- Bumper for the closed end of a robot's elbow drive, which knocks against furniture and the robot's own body.
- It sits on the drive's flat aluminium end cover, 54 mm across, which cannot take more screws.
- Datum: the drive's axis, with 0° to one side.
- Three M3 screw heads, 5.5 mm across and 3 mm high, stand on the cover 22 mm from the axis, at 30°, 150° and 270°. They must stay reachable.
- Air vents in the cover reach 14 mm from the axis and must stay open.
- Two small plugs at the rim, at -5° and -175°, are pulled by fingertip, from 22 mm outward.
- Two power plugs, 10 mm wide, at -55° and -125°, reach 33 mm from the axis and are pulled outward. Their sockets lie in 12 mm slots in the cover, open from 16 mm outward, with their tops 0.3 mm below its face.
- Two a year; indoors, next to a warm motor.

For two pieces a year nothing pays for a mould, so the guard is printed flat, in PETG, which is tough and bears more warmth than PLA. It is glued to the cover, since that can take no more screws.

It is a 6 mm plate of 66 x 76 mm with 22 mm corners. It stands 6 to 14 mm past the 54 mm cover, so a knock from the side meets plastic before the cover. The two notches are the exception: an edge narrower than 16 mm can get in there and strike a small plug. The outer edge has a 2 mm chamfer.

A 32 mm hole in the middle clears the vents. Three 6.5 mm holes let the screw heads sit 3 mm below the surface, with room for the key. Two notches 16 mm wide run in from the sides to 20 mm from the axis, so a fingertip reaches the small plugs with the guard in place. Two of the corners reach 8 mm past the ends of the power plugs, which still slide out beneath them, held by their sides. The glue must stay clear of the slots over their sockets.

CAD program (OpenSCAD, mm):

```openscad
// Elbow guard.

$fn = 96;
eps = 0.01;

LEFT = 1;
RIGHT = -1;
COUNTERBORE = 6.5;  // M3

BOARD_D = 54;
BOARD_PCD = 44;
SIGNAL_ANGLE = 85;  // the small plugs' sockets; their angles, like the screws', are turned by -90° below
SIGNAL_MOUTH = 26.4;
SIGNAL_NOTCH = 16;
SIGNAL_SOCKET = [4.2, 8, 3.4];

ELBOW_GUARD = 76;
WIDTH = ELBOW_GUARD - 10;
CORNER_R = 22;
BORE_R = 16;
THICKNESS = 6;
CHAMFER = 2;

// Lays the two signal sockets open, with a finger's width.
module signal_notches(thickness) {
    for (s = [LEFT, RIGHT])
        rotate([0, 0, s * SIGNAL_ANGLE])
            translate([SIGNAL_MOUTH - SIGNAL_SOCKET[0] - 2, -SIGNAL_NOTCH / 2, -eps])
                cube([BOARD_D, SIGNAL_NOTCH, thickness + 2 * eps]);
}

module board_screws(diameter, depth) {
    for (k = [0 : 2])
        rotate([0, 0, 120 * k])
            translate([BOARD_PCD / 2, 0, -eps])
                cylinder(d = diameter, h = depth + 2 * eps);
}

// Rounded plate, chamfered around its top.
module plate() {
    hull()
        for (x = [-1, 1], y = [-1, 1])
            translate([x * (WIDTH / 2 - CORNER_R), y * (ELBOW_GUARD / 2 - CORNER_R), 0]) {
                cylinder(r = CORNER_R, h = THICKNESS - CHAMFER);
                cylinder(r = CORNER_R - CHAMFER, h = THICKNESS);
            }
}

difference() {
    plate();
    translate([0, 0, -eps])
        cylinder(r = BORE_R, h = THICKNESS + 2 * eps);
    rotate([0, 0, -90]) {
        signal_notches(THICKNESS);
        board_screws(COUNTERBORE, THICKNESS);  // to the cover's screws
    }
}
```
